Each half of a balancing board senses its own tilt and the rider's foot with one circuit board. It must hang firmly under the frame, below the clamp that holds the wheel's axle. In mm: x from the waist, y from the centre line, z from the frame's lower face, up.

- Frame: M4 threads at (178, ±76.5), (218, ±76.5), z = 0.
- Axle clamp: y ±24 down to z = -12.5, screw heads down to z = -20.5. The axle and its leads pass along y = 0.
- Foot plungers at (197.5, ±47.5): blade tips at z = -17.2, which must cut the light after 1 mm.
- Circuit board: 47 x 108 x 1.6, screw holes at ±19, ±20 from its centre. Two light gates at (0, ±47.5) from its centre, 10.8 high, have their beam 8.3 above its upper face.
- Room: x 168 to 226.5, z down to -40.
- Load: the board's weight, shaken.
- 200,000 a year.

The light gates fix the height: blade tip at -17.2, 1 mm of travel and 8.3 mm to the beam put the board's upper face at -26.5. Four 5 mm posts end there and take small tapping screws, so no adjustment is needed.

The middle is a bridge under the axle clamp. Its upper face at z = -21 clears the screw heads by 0.5 mm, and it is open at both ends for the axle and leads. On each side a hollow chimney rises round a plunger and its gate, which keeps loose wires out of the light slot. Below, the walls run on to z = -34 and form a tub round the board's edges.

Loads are slight but the tilt sensor must not wobble, so the part is a deep box shape with walls of mostly 2.2 mm, held by four M4 screws spread 40 x 153 mm. Draft thins the tub's long walls to 1.6 mm at their lower edge, and the walls between bridge and chimneys grow from 1.6 mm at the top to 3.1 mm at the bridge. Bridge, chimneys and tub all open up or down, so ABS can be moulded in a plain two-part tool.

The part in build123d (millimetres):

```python
"""Gyro bracket."""

import math
from build123d import *

DRAFT = 1
SHUT_OFF = 3
BOARD_PILOT = 1.7
BRACKET_SCREWS = [(x, way * 76.5) for x in (178, 218) for way in (1, -1)]
LUG_T = 2.5
M4_CLEAR = 4.5
BRACKET_IN, BRACKET_OUT, BRACKET_HALF, BRACKET_WALL = 170, 225.5, 72, 2.2
BRIDGE_HALF, BRIDGE_Z, BRACKET_DEPTH = 25.5, -21, -34
GYRO_X = 197.5
GYRO_Z = -26.5
GYRO_W = 108
GYRO_HOLES = [(x, y) for x in (-19, 19) for y in (-20, 20)]


def slope(degrees):
    return math.tan(math.radians(degrees))


def posts(spots, d, z0, z1, draft=0):
    """Round posts or pins, d across at z0, that grow by the draft toward z1."""
    height, planes = abs(z1 - z0), [Plane((x, y, z0), z_dir=(0, 0, math.copysign(1, z1 - z0))) for x, y in spots]
    if draft:
        return [Solid.make_cone(d / 2, d / 2 + height * slope(draft), height, plane) for plane in planes]
    return [Solid.make_cylinder(d / 2, height, plane) for plane in planes]


def drafted(sketch, z0, z1, draft):
    """The sketch, laid at z0 and drawn to z1, narrowing by the draft."""
    with BuildPart() as prism:
        extrude(sketch, abs(z1 - z0), dir=(0, 0, 1), taper=draft)
    return Pos(0, 0, z0) * (prism.part if z1 > z0 else prism.part.mirror(Plane.XY))


def outline(corners, radius=0):
    """A closed outline through the corners, which are rounded if a radius is given."""
    clockwise = sum(a[0] * b[1] - b[0] * a[1] for a, b in zip(corners, [*corners[1:], corners[0]])) < 0
    with BuildSketch() as sketch:
        Polygon(*(corners[::-1] if clockwise else corners), align=None)
        if radius:
            fillet(sketch.vertices(), radius)
    return sketch.sketch


def block(x0, x1, y0, y1, z0, z1, draft=0, radius=0):
    """A rib, lug or pocket that has these sides at z0 and narrows toward z1."""
    return drafted(outline([(x0, y0), (x1, y0), (x1, y1), (x0, y1)], radius), z0, z1, draft)


def both_sides(solid):
    return [solid, solid.mirror(Plane.XZ)]


def along_neck(sketch, x0, x1, draft=0):
    """A sketch seen from the wheel (y across, z up), drawn along the axle line from x0 to x1."""
    return Plane.YZ * drafted(sketch, x0, x1, draft)


TUB_Z = BRIDGE_Z - BRACKET_WALL
TUB_HALF = GYRO_W / 2 + 0.7
GYRO_SCREWS = [(GYRO_X + x, y) for x, y in GYRO_HOLES]


def bracket_hollows():
    """What opens toward the frame: a chimney round each plunger, the hoods at the ends, and the bridge under the clamp."""
    x0, x1, end = BRACKET_IN + BRACKET_WALL, BRACKET_OUT - BRACKET_WALL, BRACKET_HALF - BRACKET_WALL
    with BuildPart() as chimney:
        add(block(x0, x1, BRIDGE_HALF + BRACKET_WALL - 0.6, end, 0, BRACKET_DEPTH, DRAFT, 2))
        side_view = [(0, 1), (0, TUB_Z), (TUB_HALF + 2, TUB_Z), (TUB_HALF + 2.3, BRACKET_DEPTH + BRACKET_WALL), (TUB_HALF + 4.4, BRACKET_DEPTH + BRACKET_WALL), (end + 1, TUB_Z + 3), (end + 1, 1)]
        add(along_neck(outline(side_view), BRACKET_IN, BRACKET_OUT), mode=Mode.INTERSECT)
    return [
        *both_sides(chimney.part),
        block(BRACKET_IN - 30, BRACKET_OUT + 30, -BRIDGE_HALF, BRIDGE_HALF, 0, BRIDGE_Z, SHUT_OFF),
    ]


x0, x1 = BRACKET_IN + BRACKET_WALL, BRACKET_OUT - BRACKET_WALL
with BuildPart() as bracket:
    add(block(BRACKET_IN, BRACKET_OUT, -BRACKET_HALF, BRACKET_HALF, 0, BRACKET_DEPTH, DRAFT, 4))
    shoulder = [(BRACKET_HALF + 2, 1), (BRACKET_HALF + 2, TUB_Z + 3), (TUB_HALF + 5.3, BRACKET_DEPTH)]
    add(along_neck(outline([*shoulder, *[(-y, z) for y, z in shoulder[::-1]]]), BRACKET_IN - 1, BRACKET_OUT + 1), mode=Mode.INTERSECT)
    for x, y in BRACKET_SCREWS:
        add(block(x - 4.5, x + 4.5, y - math.copysign(8, y), y + math.copysign(4.3, y), 0, -LUG_T, radius=3))
    add(bracket_hollows(), mode=Mode.SUBTRACT)
    add(block(x0, x1, -TUB_HALF - 0.2, TUB_HALF + 0.2, BRACKET_DEPTH, TUB_Z, DRAFT, 2), mode=Mode.SUBTRACT)
    add(posts(GYRO_SCREWS, 5, GYRO_Z, TUB_Z, DRAFT))
    add(posts(GYRO_SCREWS, BOARD_PILOT, GYRO_Z, BRIDGE_Z), mode=Mode.SUBTRACT)
    add(posts(BRACKET_SCREWS, M4_CLEAR, 0, -LUG_T), mode=Mode.SUBTRACT)

result = bracket.part
```
